This is the tool itself: a water-cooled induction coil that a robot leads 5 mm above a steel hull plate to heat lines in it. The inverter gives 35 kW at 25 kHz, and cooling water comes at 12 l/min and 6 bar.

Both ends are brazed into copper terminals, in sockets of 8.1 mm, 15 mm deep and 14 mm apart. The coil's lowest face must lie 243.6 mm from the terminals' tops. The winding will be potted in a flux core, a disc 146 mm across and 14 mm thick, grooved to suit. A laser looks through the core's middle, 110 mm to one side of the ends, and needs a 24 mm hole.

A post beside the stems carries the weight, so the coil needn't support itself. Our rolls bend no tighter than eight times the tube's diameter; short bends can be made round a former. Five a year.

One turn is enough, and leaves the middle open for the laser. It is bent from a single length of 8 × 1 mm copper tube, so the only joints are the two brazed ends, far from the heat.

At 25 kHz the skin depth in copper is 66 / √25,000 = 0.42 mm, so a 1 mm wall carries nearly all the current. Through the 6 mm bore, 12 l/min runs at 7 m/s.

The turn has a 64 mm radius, the least that the rolls make from this tube. That gives 136 mm across and leaves 5 mm of core outside it.

The two stems run side by side, 14 mm apart, so their fields largely cancel. Each turns through a 16 mm bend, made round a former, runs out flat, and opens into the loop through a second bend of the same radius. The stems enter their sockets by 14 mm. After brazing, the coil is coated with epoxy against spray and stray contact.

The model, in build123d:

```python
"""Coil. One turn with its two stems, which stand either side of z.

z = 0 lies on the robot's tool flange, and z points down to the hull plate; the terminals' tops lie at z = 211.4.
"""

import math
from build123d import *

COIL_OUT = 455  # tool flange to the coil's face
PLATE = 12.7


def polar(radius, angle):
    return (radius * math.cos(math.radians(angle)), radius * math.sin(math.radians(angle)))


def on(plane, x=0.0, y=0.0, z=0.0, turn=0.0):
    """The plane, shifted and turned in its own axes."""
    return Plane(plane.location * Pos(x, y, z) * Rot(0, 0, turn))


MOUNT_HEIGHT = 50
ADAPTER = (196, 116, 100)
TERMINAL = (56, 30, 36)
COIL_TUBE, COIL_WALL, COIL_BEND, COIL_RUN, COIL_SUNK, STEM_Y = 8, 1, 16, 16, 14, 7
COIL_R = 8 * COIL_TUBE  # the least that the rolls bend


def top(z):
    return Plane.XY.offset(z)


TOOL_Z = 2 * PLATE + MOUNT_HEIGHT  # the tool plate's face
STEM_START = TOOL_Z + ADAPTER[2] + TERMINAL[2] - COIL_SUNK
COIL_Z = COIL_OUT - COIL_TUBE / 2
COIL_SPAN = math.hypot(COIL_R + COIL_BEND, COIL_RUN)  # from the centre of a neck bend to the loop's
COIL_NECK = math.degrees(math.acos((STEM_Y + COIL_BEND) / COIL_SPAN) - math.asin(COIL_RUN / COIL_SPAN))  # how far the tube turns out into the loop
COIL_X = COIL_BEND + COIL_RUN + math.sqrt(COIL_SPAN**2 - (STEM_Y + COIL_BEND) ** 2)

with BuildPart() as coil:
    with BuildLine() as path:
        ends = []
        for side in (1, -1):
            y = side * STEM_Y
            stem = Line((0, y, STEM_START), (0, y, COIL_Z - COIL_BEND))
            heel = TangentArc(stem @ 1, (COIL_BEND, y, COIL_Z), tangent=(0, 0, 1))
            run = Line(heel @ 1, (COIL_BEND + COIL_RUN, y, COIL_Z))
            along, out = polar(1, COIL_NECK)
            neck = TangentArc(run @ 1, run @ 1 + Vector(out, side * (1 - along)) * COIL_BEND, tangent=(1, 0, 0))
            ends.append(Line(neck @ 1, neck @ 1 + Vector(along, side * out) * COIL_RUN) @ 1)
        ThreePointArc(ends[0], (COIL_X + COIL_R, 0, COIL_Z), ends[1])
    with BuildSketch(on(top(STEM_START), 0, STEM_Y)):
        Circle(COIL_TUBE / 2)
        Circle(COIL_TUBE / 2 - COIL_WALL, mode=Mode.SUBTRACT)
    sweep(path=path.wire())

result = coil.part
```
